We need the piece that holds a chair caster in its socket. The user pushes the caster in and pulls it out by hand, and its 0.36 kg must not drop out when the chair is lifted.

Heights are from the socket's mouth, in mm. The socket is an 11 bore, made for 22 stems. The steel stem inside it is 9.2 across from 13.4 to 14.3, then has a neck of 7.8 up to 19.8, and above that a tip of 10.1, over which your piece has to be fitted. A split ring below reaches up to 13.2. Indoor use, many insertions over the years. White, to match the rings. 100,000 a year.

To grip, the band must be larger than the bore; to go in by hand, it must yield. It is 11.4 mm across its crown, so an 11 mm bore squeezes it by 0.2 mm a side. Behind the crown the bore is relieved to 8.4 mm round the 7.8 mm neck, so the wall bends into a 0.3 mm hollow instead of being crushed.

The upper half slopes down to 9.9 mm, narrower than the stem's tip, and leads the band into the socket. The lower end slopes to 10.4 mm for the way out. A 1 mm lip at the bottom reaches over the 9.2 mm land.

White polyurethane of 82 Shore A stretches the 30% needed to pass the tip. It is injection-moulded, parted on the crown. The grip force is to be tested in real sockets.

CAD program (OpenSCAD, mm):

```openscad
// Grip band. z = 0 is its lower end, 13.4 mm above the socket's mouth; z runs up into the socket.

$fn = 96;

LAND_D = 9.2;
NECK_D = 7.8;
BAND_D = 11.4;
BAND_H = 6.3;
BAND_ENDS = [10.4, 9.9];  // diameters below and above
BAND_CROWN = [2.1, 4];  // heights of the crown
BAND_BLEND = 6;
BAND_LIP = 1;
BAND_RELIEF_D = 8.4;  // hollow under the crown, so that it yields to a hand's push
BAND_RELIEF_Z = [2.8, 3.8];

relief = BAND_RELIEF_D / 2;

// arc that blends the crown into the upper slope, tangent to both
blend_angle = atan2((BAND_D - BAND_ENDS[1]) / 2, BAND_H - BAND_CROWN[1]);
blend_x = BAND_D / 2 - BAND_BLEND;
blend_z = BAND_CROWN[1] - BAND_BLEND * tan(blend_angle / 2);
blend_steps = 12;

module section() {
    polygon(concat(
        [
            [LAND_D / 2, 0],
            [BAND_ENDS[0] / 2, 0],
            [BAND_D / 2, BAND_CROWN[0]],
        ],
        [
            for (i = [0 : blend_steps])
                let (a = blend_angle * i / blend_steps)
                [blend_x + BAND_BLEND * cos(a), blend_z + BAND_BLEND * sin(a)]
        ],
        [
            [BAND_ENDS[1] / 2, BAND_H],
            [NECK_D / 2, BAND_H],
            [NECK_D / 2, BAND_RELIEF_Z[1]],
            [relief, BAND_RELIEF_Z[0]],
            [relief, BAND_LIP],
            [LAND_D / 2, BAND_LIP],
        ]
    ));
}

module band() {
    rotate_extrude() section();
}

band();
```
